The shaft takes 8.6 N m at peak from a belt wheel on its overhung end and gives it to the drive pulley of a linear axis, at up to 1,333 rpm. Measured from the drive pulley's middle, that pulley (16 mm bore) reaches from -17.5 to 17.5, 6002 bearings (15 mm bore) lie from 20.5 to 29.5 on both sides, and the wheel (14 mm bore) reaches from -60.5 to -32.5, with loose 3 mm rings between pulley, near bearing and wheel. Both bores have keyways for 5 x 5 x 20 keys, centred at 0 and -46, and an M5 screw with a washer clamps the whole row from the wheel's end. The main belt pulls 1,200 N at 0 and the wheel's belt 240 N the opposite way at -55.5; 400 shafts a year.

Everything but the far bearing goes on from the wheel's end, so the diameters grow one way: 14, 15, 16, then a 19.5 mm collar from 17.5 to 20.5. The end screw clamps wheel, rings, near bearing and pulley against that collar. The far bearing is pressed on from the other side, up to the same collar. Each step stops 0.5 mm short of the face clamped over it; otherwise the screw would tighten on the shaft and not on the row.

C45 is turned, the keyways are milled and the seats ground in one holding, so that they run true to each other. Bearing seats are 15.01 mm for a light press. Nickel keeps rust off.

The worst section is the middle, where the key seat leaves 13 mm. Bending there is 600 N × 25 mm plus 3.7 N m from the overhang, 18.7 N m in all: 87 MPa, well below what C45 bears.

The model, in build123d:

```python
"""Drive shaft."""

from build123d import *

DOWN = (0, 0, -1)
BELOW = (Align.CENTER, Align.CENTER, Align.MAX)
G14 = 13.16  # ISO 228 G1/4
PITCH = {3: 0.5, 4: 0.7, 5: 0.8, 8: 1.25, G14: 1.337, 16: 1.5}
TAP_DRILL = {3: 2.5, 4: 3.3, 5: 4.2, 8: 6.8, G14: 11.8, 16: 14.5}
LEAD_IN = 0.5
BELT_W = 30
BELT_PLAY = 1
FLANGE_T = 1.5
TEETH_Y = BELT_W / 2 + BELT_PLAY
PULLEY_Y = TEETH_Y + FLANGE_T
B6002 = (15, 32, 9)
POCKET_Y = 20.5
COLLAR_D = 19.5
PULLEY_BORE = 16
WHEEL_BORE = 14
KEY_W = 5
KEY_SEAT = 3
BEARING_OUT, SHAFT_SEAT = POCKET_Y + B6002[2], B6002[0] + 0.01  # 15 m5
SHAFT_SPACER = (15.05, 20, POCKET_Y - PULLEY_Y)
WHEEL_FROM, WHEEL_FACE = -BEARING_OUT - SHAFT_SPACER[2], -60.5
KEY_L, KEYS_Y = 20, (0, -46)
SHAFT_STEPS = [(WHEEL_BORE - 0.01, WHEEL_FACE + 0.5), (SHAFT_SEAT, WHEEL_FROM + 0.5), (PULLEY_BORE - 0.01, -PULLEY_Y + 0.5), (COLLAR_D, PULLEY_Y)]
SHAFT_THREAD = 11.5


def on(points, normal):
    """A place at each point of a face, with z out of the face."""
    return [Plane(origin=p, z_dir=normal).location for p in points]


def pilot_depth(size, thread):
    return thread + 2.5 * PITCH[size]


def holes(points, normal, d, depth):
    with Locations(*on(points, normal)):
        Cylinder(d / 2, depth, align=BELOW, mode=Mode.SUBTRACT)


def tapped(points, normal, size, thread):
    """Blind threads, with the tap drill running on below them."""
    holes(points, normal, TAP_DRILL[size], pilot_depth(size, thread))
    holes(points, normal, size, thread)


def turned(profile):
    """Revolves an outline of (radius, z) about z, into the part that is being built."""
    with BuildSketch(Plane.XZ) as section:
        Polygon(*profile, align=None)
    revolve(section.sketch, Axis.Z)


def shaft_profile():
    """(radius, z) from the wheel's end."""
    profile, before = [], SHAFT_STEPS[0][0] - 2 * LEAD_IN
    for d, start in SHAFT_STEPS[:-1]:
        profile += [(before / 2, start), (d / 2, start + LEAD_IN)]
        before = d
    return profile + [(before / 2, PULLEY_Y), (COLLAR_D / 2, PULLEY_Y), (COLLAR_D / 2, POCKET_Y), (SHAFT_SEAT / 2, POCKET_Y),
                      (SHAFT_SEAT / 2, BEARING_OUT - LEAD_IN), (SHAFT_SEAT / 2 - LEAD_IN, BEARING_OUT)]


profile = shaft_profile()
with BuildPart() as shaft:
    turned([(0, profile[0][1]), *profile, (0, BEARING_OUT)])
    for z, d in zip(KEYS_Y, (PULLEY_BORE, WHEEL_BORE)):
        with BuildSketch(Plane.YZ.offset(d / 2 - KEY_SEAT)):
            with Locations((0, z)):
                SlotOverall(KEY_L, KEY_W, rotation=90)
        extrude(amount=KEY_W, mode=Mode.SUBTRACT)
    tapped([(0, 0, profile[0][1])], DOWN, 5, SHAFT_THREAD)

result = shaft.part
```
